The work spindle of a gear grinder stands upright, or leans by up to 45°, in a flood of neat oil, and there is no compressed air to blow its seal clear. A part that turns with the spindle's nose must keep the flood from the lip seal below.

- Heights count from the top of the fixed bearing cap's flange. On it stands a ring-shaped dam, 125 to 141 mm in diameter and 8.5 mm high; the seal lies inside. A 3 mm drain hole runs through the dam, its centre 2 mm above the flange.
- The spindle is 142 mm in diameter from 9 to 17 mm, then 136 mm up to its end face at 20 mm.
- Arbors seat on that end face, so nothing may stand above it.
- Screw heads on the cap leave a free diameter of 160 mm.
- Speed up to 300 rpm; the part must not creep or need screws in the oil.
- Yearly need: 60.

Oil runs down the nose, so the ring acts as a skirt that carries it past the dam. It is turned and parted from C45 tube: 149 mm outside, 18 mm long, with a wall of 3.5 mm. That leaves 5.5 mm to the screw heads.

The upper half of the bore grips the spindle and the lower half hangs over the dam. The skirt ends 1 mm above the cap, so even at 45° oil must climb 5 mm through a gap of about 0.45 mm to get over the dam. The weak spot is the dam's drain hole: it begins 0.5 mm above the cap, so oil that stands deeper there runs in without a climb. The skirt only screens the hole from spray, so here the flood is not kept from the lip seal. The cap must change, not the ring: close this hole, and drill a 3 mm drain down from the floor inside the dam to meet one that comes in from the flange's rim between two screws, 5 mm below the top. Oil that falls off the rim can't rise those 5 mm into the dam. Until then, the lip seal must hold back what gets in.

It is shrunk on. The bore is 141.91 mm, 0.09 under the spindle, which stresses the ring to about 206,000 × 0.09 / 142 = 130 MPa. Heated by 100 K it grows 0.16 mm and drops on freely.

A 2 mm lip at the top, with a 136.5 mm hole, lands on the spindle's step and so sets the height without measuring. It stays 1 mm below the face for the arbors.

CAD program (CadQuery, mm):

```python
"""Work flinger. z counts up from the housing's face, 10 mm below the top of the cap's flange."""

import cadquery as cq

NOSE_CAP_T = 10
LABYRINTH_SKIRT = (142, 149)  # a flinger turns over a dam on the cap
LABYRINTH_LIP = 2
LABYRINTH_GRIP = 0.09
WORK_HEAD_Z = (-260, -30)
WORK_NOSE_D = 136
WORK_NOSE_REBATE = 3
SKIRT_EDGE = NOSE_CAP_T + 1  # of a flinger, from the housing's face

(inside, outside), seat = LABYRINTH_SKIRT, -WORK_HEAD_Z[1] - WORK_NOSE_REBATE

flinger = (
    cq.Workplane("XY", origin=(0, 0, SKIRT_EDGE))
    .circle(outside / 2)
    .extrude(seat + LABYRINTH_LIP - SKIRT_EDGE)
    .faces("<Z or >Z")
    .edges()
    .chamfer(0.5)
    # The skirt's bore, up to the seat, and the chamfer of its mouth
    .faces("<Z")
    .workplane()
    .hole(inside - LABYRINTH_GRIP, seat - SKIRT_EDGE)
    .faces("<Z")
    .edges(cq.selectors.RadiusNthSelector(0))
    .chamfer(0.5)
    # The lip's bore, around the work nose
    .faces(">Z")
    .workplane()
    .hole(WORK_NOSE_D + 0.5)
)

result = flinger
```
